What holds a servo motor's front bearing in its seat? This part, 10,000 times a year.
- Datum: shaft axis and the rear face of the bearing's hub.
- The outer ring is 28 across and stands 0.2 above the hub, or 0.08 with the narrowest bearing. It must be clamped in every case.
- The inner ring, 17.1 across, turns at 7000 rpm, as does a 16 mm shaft shoulder behind it. Neither may be touched.
- The hub offers four M3 threads on a 35 circle, 90° apart and 7.5 deep.
- A housing bore of 48 surrounds it. The winding begins 4.2 behind the hub's face, and button heads 1.65 high must fit in front of it.
- Working thrust is small: a 0.3 kg rotor in any attitude, plus pushes when a coupling is fitted.

A flat ring is enough, because the bearing stands proud of its hub: the screws pull the ring down on it and the slight bend keeps up the pressure. One stroke of a compound die makes it from DC01 sheet, 1.52 thick; zinc keeps rust away from the bearing.

The 23 bore laps the outer ring by 2.5 all round and passes the inner ring with about 3 to spare. Outside it is 43 across, which leaves 2.3 of metal beyond the 3.4 screw holes and clears the housing's bore by 2.5.

Height adds up to 0.2 for the gap, 1.52 for the sheet and 1.65 for the heads: 3.4 of the 4.2 available. Both faces are alike, so it can't be fitted the wrong way round.

The part in CadQuery (millimetres):

```python
"""Bearing plate; z = 0 is its face on the bearing, 0.2 behind the hub's face, and z runs rearward."""

import cadquery as cq

M3_CLEAR = 3.4
PLATE_D = 43
PLATE_BORE = 23
PLATE_T = 1.52
PLATE_CIRCLE = 35
PLATE_ANGLE = 62

result = (
    cq.Workplane("XY")
    .circle(PLATE_D / 2)
    .circle(PLATE_BORE / 2)
    .extrude(PLATE_T)
    .polarArray(PLATE_CIRCLE / 2, PLATE_ANGLE, 360, 4)
    .circle(M3_CLEAR / 2)
    .cutThruAll()
)
```
